Job: mount a 25 mm square servo motor on the back of a coupling housing, centred on the shaft.

- Motor: pilot 20 in diameter and 2.5 long; two M3 threads, 7 deep, on a diagonal of a 28 circle; shaft 5 in diameter, ending 16 from the flange. Behind the flange, on the -y side, a lead cover 19 wide stands out to 17.5 from the axis and an encoder cap 22 wide to 15, with its corners there cut by 2.3.
- Housing: bore 25 in diameter; four M2.5 threads, 5.5 deep, at y ±15.5, z ±12 from the shaft axis; flange 39 square.
- The coupling's hub is 19 in diameter and ends 1.5 inside the housing's rear face. Its bore is 7.5 long, and the shaft should enter at least 6.5 without passing the bore's end.
- The motor is fixed to this part first. The pair then goes on the housing, with a driver 4 mm thick passing beside the motor.
- Peak torque 0.28 N m. Dry air. 300 a year.

The shaft sets the thickness. It is 16 long and the hub starts 1.5 inside the housing, so 7.5 mm of plate leaves 7 mm in the hub: more than 6.5 and short of the bore's end.

The motor's M3 threads face the housing, so their screws go in from that side with heads sunk 3.2, just below the plate's face. The counterbores bite into the 25 mm spigot in two places, and the rest of its rim still centres the part. The spigot is 2 mm long with 0.02 play. The 20 mm motor bore is cut in the same set-up, which keeps the two round fits on one axis. The spigot's tip reaches 0.5 over the turning hub, and the bore clears the hub by 0.5 all round.

The outline is 38 × 30, enough to surround the four M2.5 holes. These lie 15.5 from the axis, beyond the motor's 12.5, so heads and driver clear its body. On the -y side the driver also passes the lead cover, with 0.5 to spare, and the encoder cap's cut corner, with 0.7. Milled from 6061-T6 and anodised.

The model, in OpenSCAD:

```openscad
// Motor adapter. Origin: on the axis, in the face that takes the motor.

$fn = 96;
eps = 0.01;

M2_5_CLEAR = 2.9;
M3_CLEAR = 3.4;
M3_CBORE = 6;
LEAD_IN = 0.3;

function circle_of(diameter, angles) =
    [for (a = angles) diameter / 2 * [cos(a), sin(a)]];

function corners(a, b) =
    [for (s = [[1, 1], [-1, 1], [-1, -1], [1, -1]]) [s.x * a / 2, s.y * b / 2]];

HOUSING_BORE = 25;
PILOT_PLAY = 0.02;
ADAPTER_H = 38;
ADAPTER_W = 30;
ADAPTER_T = 7.5;
ADAPTER_SCREWS = corners(31, 24);
ADAPTER_SPIGOT = 2;
ADAPTER_CBORE = 3.2;
MOTOR_PILOT_D = 20;
MOTOR_SCREWS = circle_of(28, [45, 225]);

TOTAL_T = ADAPTER_T + ADAPTER_SPIGOT;

module body() {
    translate([-ADAPTER_H / 2, -ADAPTER_W / 2, 0])
        cube([ADAPTER_H, ADAPTER_W, ADAPTER_T]);

    // Spigot with a chamfered end
    r = (HOUSING_BORE - PILOT_PLAY) / 2;
    rotate_extrude()
        polygon([
            [0, ADAPTER_T - 1],
            [r, ADAPTER_T - 1],
            [r, TOTAL_T - LEAD_IN],
            [r - LEAD_IN, TOTAL_T],
            [0, TOTAL_T]
        ]);
}

// Bored through, with a lead-in at the motor face
module seat(d) {
    rotate_extrude()
        polygon([
            [0, -eps],
            [d / 2 + LEAD_IN + eps, -eps],
            [d / 2, LEAD_IN],
            [d / 2, TOTAL_T + eps],
            [0, TOTAL_T + eps]
        ]);
}

// The counterbore also clears the edge of the spigot
module screw_hole(d, cbore_d, cbore) {
    translate([0, 0, -eps])
        cylinder(d = d, h = ADAPTER_T + eps);
    translate([0, 0, ADAPTER_T - cbore])
        cylinder(d = cbore_d, h = cbore + ADAPTER_SPIGOT + eps);
}

module adapter() {
    // Profile x lies along y, profile y along z, thickness along x
    rotate([90, 0, 90])
        difference() {
            body();
            seat(MOTOR_PILOT_D);
            for (p = MOTOR_SCREWS)
                translate(p)
                    screw_hole(M3_CLEAR, M3_CBORE, ADAPTER_CBORE);
            for (p = ADAPTER_SCREWS)
                translate([p.x, p.y, -eps])
                    cylinder(d = M2_5_CLEAR, h = ADAPTER_T + 2 * eps);
        }
}

adapter();
```
